At the rear of a rotary mower's deck, clippings leave through a chute, and this part must close that mouth against thrown stones yet let the clippings push past. Measured from a level row of five M6 bolts at 0, ±120 and ±240 mm in the chute's flat rear lip, the mouth runs from 16 to 58 mm below, between cheeks whose outer faces are 542 mm apart and whose ends stop 7 mm short of the lip's rear face; a steel strip 26 mm high, centred on the bolts, presses the part to the lip, and at the lowest cut the ground lies 79 mm below them. It works in wet grass, sun and frost, and 400 are needed a year.

The part has to swing open under light clippings and still catch a stone, so it is a plain sheet of 5 mm EPDM, which stands sun, frost and wet. A steel-rule die cuts outline and holes in one stroke.

- It is 542 mm wide, so that seen from behind it covers the cheeks' ends as well as the mouth. With the cheeks at their present length it does not touch those ends: a slot of 7 mm stays open at each side, where a small stone can fly out sideways. The chute's designer is therefore asked to make the cheeks 7 mm longer below their bends, so that they end level with the lip's rear face and meet the rubber. The flap's width suits these longer cheeks; without them it does not close the mouth.
- It hangs 64 mm below the bolts. That is 6 mm past the cheeks' lower edges, and leaves 15 mm to the ground at the lowest cut.
- Above the bolts it rises 13 mm, level with the clamping strip.
- Five 6.6 mm holes take the M6 bolts.

The free part bends below the strip, so no hinge is needed. How well 5 mm stops stones is to be tested.

The part in build123d (millimetres):

```python
"""Chute flap."""

from build123d import *

CLEAR = {3: 3.4, 4: 4.5, 5: 5.5, 6: 6.6, 8: 9, 10: 11, 12: 13.5}  # ISO 273 clearance holes
HEAVY = 10
FLAP_W = 600
FLAP_T = 5
FLAP_YS = (-270, -135, 0, 135, 270)
STRIP = (26, 3)
DECK_T = 3
DECK_LOW = 66
CHUTE_HALF = 265
CHUTE_FLAP_YS = (-240, -120, 0, 120, 240)
FRONT_FLAP_Z = 124


def outline(corners, plane=Plane.XY):
    """A polygon from corners (u, v) or (u, v, radius)."""
    with BuildSketch() as sketch:
        area = sum(a[0] * b[1] - a[1] * b[0] for a, b in zip(corners, [*corners[1:], corners[0]]))
        Polygon(*[c[:2] for c in corners[::1 if area > 0 else -1]], align=None)
        for u, v, *radius in corners:
            if radius and radius[0]:
                fillet(sketch.vertices().sort_by_distance((u, v, 0))[0], radius[0])
    return sketch.sketch.moved(plane.location)


def both_sides(half):
    """The corners of an outline that is symmetric about u = 0."""
    return [*half, *[(-u, *rest) for u, *rest in half[::-1] if u]]


def holes(places, d):
    """Round holes in the open sketch."""
    with Locations(*places):
        Circle(d / 2, mode=Mode.SUBTRACT)


def break_edges(piece, size, welded=lambda point: False):
    """Break the cut edges on both sides of a sheet, but for its seams, round holes and the reliefs of its bends. Size 0 leaves them as they were cut."""
    normals = {}
    for face in piece.faces():
        for edge in face.edges():
            normals.setdefault(edge, []).append(face.normal_at(edge @ 0.5))
    square = [edge for edge, (first, *others) in normals.items() if others and first.dot(others[0]) < 0.5]
    if size:
        chamfer([edge for edge in square if edge.length > HEAVY and not edge.is_closed and not welded(edge @ 0.5)], size)


def bolted_strip(low, high, t, half=FLAP_W / 2, ys=FLAP_YS, edge=0):
    """A strip across the machine, with the flaps' row of holes at z = 0."""
    with BuildPart() as strip:
        with BuildSketch(Plane.YZ):
            add(outline(both_sides([(half, low, 3), (half, high, 3)])))
            holes([(y, 0) for y in ys], CLEAR[6])
        extrude(amount=t)
        break_edges(strip, edge)
    return strip.part


DECK_FLAP, CHUTE_OUT = (DECK_LOW - 6 - FRONT_FLAP_Z, STRIP[0] / 2, FLAP_T), CHUTE_HALF + 2 * DECK_T

result = bolted_strip(*DECK_FLAP, CHUTE_OUT, CHUTE_FLAP_YS)
```
